Where the leads of a robot leave the hollow base joint, the opening must be shut against dust and spray. The closure also has to turn the leads with the column.

- It sits in an 85 mm bore in the column, flush with the top. A lip seal lies 11 mm below the top, and the end of a fixed tube 9 mm below; neither may be touched.
- Seen from above, with the bore's centre as origin, the leads pass at these points (x, y): a 34 mm bundle at (3, 9), of ten loose round leads without a common sheath (one of 11 mm, one of 10, three of 9, one of 7 and four of 6.5); 13 mm leads at (−8, −15.5) and (13, −14.5); 6.5 mm leads at (2.5, −21) and (22, −5). A motor's flange, bolted on after the closure is in, lies on the column's top and covers the bore where x is below −15.
- The leads already carry their connectors when it is fitted.
- The column swings ±180°. Some gear oil may reach the underside.
- Quantity: 300 a year.

A bundle and four leads, in three sizes, need one soft piece that grips them all, so this is a disc cut from NBR sheet, which stands the oil. A moulded grommet would need a tool for 300 pieces a year and do no more.

The disc is 86 mm across in an 85 mm bore. The squeeze holds it and makes it turn with the column. At 8 mm thick and flush with the top, it stays 1 mm clear of the fixed tube.

Each hole has the size of its lead, so the rubber closes round it. The thinnest web, between the bundle and a 13 mm lead, is 2 mm. Because the connectors are already on, the fitter slits the disc to each hole and lays it round the leads.

The disc alone wouldn't shut the opening: it closes round the bundle but not between its ten leads, where about 370 mm² would stay open. So, as the fitter lays the disc round them, he or she packs these gaps over its full 8 mm with a sealing putty that stands oil, about 3 cm³ for each robot, and wipes it flush on both faces. The putty stays soft, and so gives when the leads twist below it.

The model, in build123d:

```python
"""Cable grommet."""

from functools import cache
from build123d import *

SKETCH_PLANE = {"x": Plane.YZ, "y": Plane.XZ, "z": Plane.XY}


def spot(axis, uv, level):
    """The point of a sketch across that axis: x has (y, z), y has (x, z), z has (x, y)."""
    u, v = uv
    return Vector({"x": (level, u, v), "y": (u, level, v), "z": (u, v, level)}[axis])


def circle(d, at=(0, 0)):
    return Face(Wire.make_circle(d / 2, Plane((*at, 0))))


def pushed(axis, sketch, a, b, taper=0):
    """The sketch extruded from level a to level b."""
    face = SKETCH_PLANE[axis].offset(-a if axis == "y" else a).location * sketch
    run = spot(axis, (0, 0), b - a)
    if not taper:
        return Solid.extrude(face, run)
    return Solid.extrude_taper(face if face.normal_at().dot(run) > 0 else -face, run, taper)


def prism(axis, sketch, a, b, taper=0, mode=Mode.ADD):
    add(pushed(axis, sketch, a, b, taper), mode=mode)


def pierced(face, holes):
    """A blank with its holes (u, v, d)."""
    return face.cut(*[circle(d, (u, v)) for u, v, d in holes]).faces()[0]


LEAD_D = {(n, which): 6.5 if which else {1: 13, 2: 13, 3: 11}.get(n, 9) for n in range(1, 7) for which in (0, 1)} | {"air": 10, "user": 7}
BUNDLE_D, BUNDLE_IN_TUBE, LEADS_IN_TUBE = 34, (3, 9), {(1, 0): (-8, -15.5), (1, 1): (2.5, -21), (2, 0): (13, -14.5), (2, 1): (22, -5)}
SEAL_1_D, GROMMET_T = 85, 8


def grommet_blank():
    return pierced(circle(SEAL_1_D + 1), [(*BUNDLE_IN_TUBE, BUNDLE_D), *[(*at, LEAD_D[lead]) for lead, at in LEADS_IN_TUBE.items()]])


@cache
def make_cable_grommet():
    """Shuts the top of the tube and turns the leads with the column. It is slit to each hole as it is fitted, and putty fills the gaps between the bundle's leads"""
    with BuildPart() as grommet:
        prism("z", grommet_blank(), 0, GROMMET_T)
    return grommet.part


result = make_cable_grommet()
```
